A mower's cutting deck hangs from four lift arms by rod ends. Design the seat on the deck's top that takes each rod end and lets a mechanic level the deck there with spanners.

Datum: the rod's axis, on the deck's top face. The rod end's eye is 64 mm above the deck. Its M10 shank points straight down and ends 16 mm above the deck, threaded over its lowest 32 mm. Thin M10 nuts, 16 mm across flats, are to be used. At the tightest of the four places the deck's round edge passes 39 mm from the axis.

The deck weighs about 30 kg. Over a bump, with only two hangers loaded, each takes 450 N upward. Vibration, wet clippings and hosing. Yearly need: 1200.

Levelling needs a nut above and a nut below one wall, with a spanner on each. So the seat is a bridge: an upturned U of 4.8 mm S235, laser-cut and folded, 54 mm long, 32 mm wide and 28 mm high. Its feet are welded to the deck.

The height puts the wall well within the thread and leaves 23 mm underneath. The lower nut goes in from the open side, and the shank can still move down as the deck is levelled. Between the legs there is 44 mm, enough to turn a 16 mm nut.

At 450 N the top bends like a short beam: 450 N × 49 mm / 4 = 5.5 N m. Across the 11 mm hole 21 mm of width is left, or 79 mm³, which gives 70 MPa. Thinner 3 mm sheet would see 177 MPa, too much under constant vibration.

The model, in CadQuery:

```python
"""Deck hanger."""

import cadquery as cq

T48 = 4.76
CLEAR = {3: 3.4, 4: 4.5, 5: 5.5, 6: 6.6, 8: 9, 10: 11, 12: 13}
HANGER_H = 28


def channel(t, width, height, length):
    """Sheet folded into a channel that opens downward; the inside radius is t."""
    inside = (
        cq.Workplane("XY")
        .box(width - 2 * t, length, height - t, centered=(True, True, False))
        .edges("|Y and >Z")
        .fillet(t)
    )
    return (
        cq.Workplane("XY")
        .box(width, length, height, centered=(True, True, False))
        .edges("|Y and >Z")
        .fillet(2 * t)
        .cut(inside)
    )


def make_deck_hanger():
    return (
        channel(T48, 54, HANGER_H, 32)
        .faces(">Z")
        .workplane(origin=(0, 0, HANGER_H))
        .hole(CLEAR[10])  # two nuts on the rod end level the deck
    )


result = make_deck_hanger()
```
